Behind the floor of a 16 A, 230 V plug stand three brass terminals, 8.5 mm across, at 120 degrees on a 17.5 mm circle. This part holds them against 50 N each when the plug is pushed home, insulates them and leads the stripped cores in from the rear. Measured back from the floor, the terminals end at 19, 19 and 25.5 mm, each with a 3.6 mm wire bore on its axis. Clamping screws with 5.5 mm heads face outward at 14.5 mm, and the long terminal has a second at 21 mm. They are fitted last. Three 8 mm high bosses, midway between the terminals on a 27 mm circle, accept 2.9 mm tapping screws, and ribs 5 mm high and 1.4 mm thick run from them to the centre. The body around has a 37.4 mm bore. It must not feed a flame. The yearly need is 300,000.

Three terminals need one stiff holder that insulates, so this is an injection moulding in flame-retardant PA6. A 2 mm plate, 36.6 mm across, rests on the bosses and carries three towers.

Each tower has a pocket 8.7 mm across at its end, 0.1 mm a side over the terminal. Since it runs nearly the terminal's whole length, it also steadies the pin against side loads. The pocket closes 0.2 mm behind the terminal in a lip. About 20 mm² of lip remains beside the screw window, so 50 N gives 2.5 MPa.

The wire entry narrows from 6 to 4.4 mm and guides loose strands into the bore from below and from the sides. Outward it is open, because the screw window cuts away 100 to 140 degrees of it, and a strand can stray over the terminal there. The cores must therefore be twisted before they go in, and the window checked for stray strands before the screws are tightened.

The windows are 6 mm wide at the plate and widen to the rear, where they are open. The mould therefore needs no slides. Once tightened, the 5.5 mm heads lie between the windows' cheeks, which also stop the terminals from turning.

The part in build123d (millimetres):

```python
"""Contact carrier."""

from math import radians, tan
from build123d import *

DRAFT, SHUT_OFF = 0.6, 3
SLOPE = tan(radians(DRAFT))
PLAY = 0.2
PIN_CIRCLE_R = 17.5 / 2
LIVE_D = 5
LIVE_ANGLES = (60, -60)
EARTH_D = 7
EARTH_ANGLE = 180
COLLAR_R = 27.5
BOSS_CIRCLE_R = 13.5
BOSS_H = 8
FIXING_D = 2.9
TERMINAL_D, WIRE_D, CHAMFER = 8.5, 3.6, 0.4
LIVE_SCREWS, EARTH_SCREWS = (-14.5,), (-14.5, -21)
POLES = [*((a, LIVE_D, LIVE_SCREWS) for a in LIVE_ANGLES), (EARTH_ANGLE, EARTH_D, EARTH_SCREWS)]
SCREW_TO_END = 4.5
PLATE_R, PLATE_T, TOWER_R, WINDOW_W = 18.3, 2, 6.3, 6


def outline(points, plane=Plane.XZ):
    """A closed sketch; a third number rounds that corner."""
    with BuildSketch(plane) as sketch:
        Polygon(*[p[:2] for p in points], align=None)
        for u, v, radius in (p for p in points if len(p) == 3):
            fillet(sketch.vertices().sort_by_distance((u, v, 0))[0], radius)
    return sketch.sketch


def turned(points, z=0, mode=Mode.ADD):
    """Revolves (x, radius) points about an axis along X at height z."""
    return revolve(outline(points, Plane.XZ.shift_origin((0, 0, z))), Axis((0, 0, z), (1, 0, 0)), mode=mode)


def both_sides(points):
    """A sketch that is symmetric about X, from the (x, y) points of one side, front to back."""
    return outline([*points, *((x, -y) for x, y in reversed(points))], Plane.XY)


def around(count, start=0):
    return [Rot(X=start + 360 * k / count) for k in range(count)]


def rib(points, back_w, front_w):
    """A side outline of (x, radius) points, as a bar whose width tapers along X."""
    with BuildPart() as part:
        extrude(outline(points), COLLAR_R, both=True)
        plan = both_sides([(max(p[0] for p in points), front_w / 2), (min(p[0] for p in points), back_w / 2)])
        extrude(plan, 2 * COLLAR_R, both=True, mode=Mode.INTERSECT)
    return part.part


def pole(angle):
    """A terminal's place on the pin circle, with its screws outward."""
    return Rot(X=angle) * Pos(0, 0, PIN_CIRCLE_R)


def terminal_end(screws):
    return min(screws) - SCREW_TO_END


def window(screws):
    """The channel in a tower in which the screws' heads lie sunk, open to the rear."""
    front, back = -BOSS_H - PLATE_T, terminal_end(screws) - PLAY - PLATE_T
    return rib([(front, 3), (front, PLATE_R), (back, PLATE_R), (back, 1)], WINDOW_W + 2 * (front - back) * tan(radians(SHUT_OFF)), WINDOW_W)


def tower(screws):
    """One terminal's tower with its cheeks, and the room in it: pocket, wire entry and the screws' window."""
    depth, plate = PLAY - terminal_end(screws), -BOSS_H - PLATE_T
    back, pocket_r, reach = -depth - PLATE_T, (TERMINAL_D + PLAY) / 2, PLATE_R - PIN_CIRCLE_R - 1.2
    with BuildPart() as outside:
        turned([(-PLAY, 0), (-PLAY, TOWER_R - 0.1), (plate, TOWER_R), (back, TOWER_R - 0.2, 0.5), (back, 0)])
        add(rib([(plate, 0), (plate, reach), (back, reach - 0.2, 2), (back, 0)], 2 * TOWER_R - 1.6, 2 * TOWER_R - 1.2))
    with BuildPart() as room:
        turned([(0, 0), (0, pocket_r + depth * SLOPE), (-depth, pocket_r), (-depth, WIRE_D / 2 + CHAMFER), (back, 3), (back, 0)])
        add(window(screws))
    return outside.part, room.part


towers = [(angle, *tower(screws)) for angle, _, screws in POLES]
with BuildPart() as part:
    turned([(-BOSS_H, 0), (-BOSS_H, PLATE_R), (-BOSS_H - PLATE_T, PLATE_R, 0.5), (-BOSS_H - PLATE_T, 0)])
    with Locations(around(len(POLES))), Locations((-BOSS_H, 0, BOSS_CIRCLE_R)):
        Cylinder(FIXING_D / 2 + PLAY, 2 * PLATE_T, rotation=(0, 90, 0), mode=Mode.SUBTRACT)
    for angle, outside, room in towers:
        with Locations(pole(angle)):
            add(outside)
            add(room, mode=Mode.SUBTRACT)

result = part.part
```
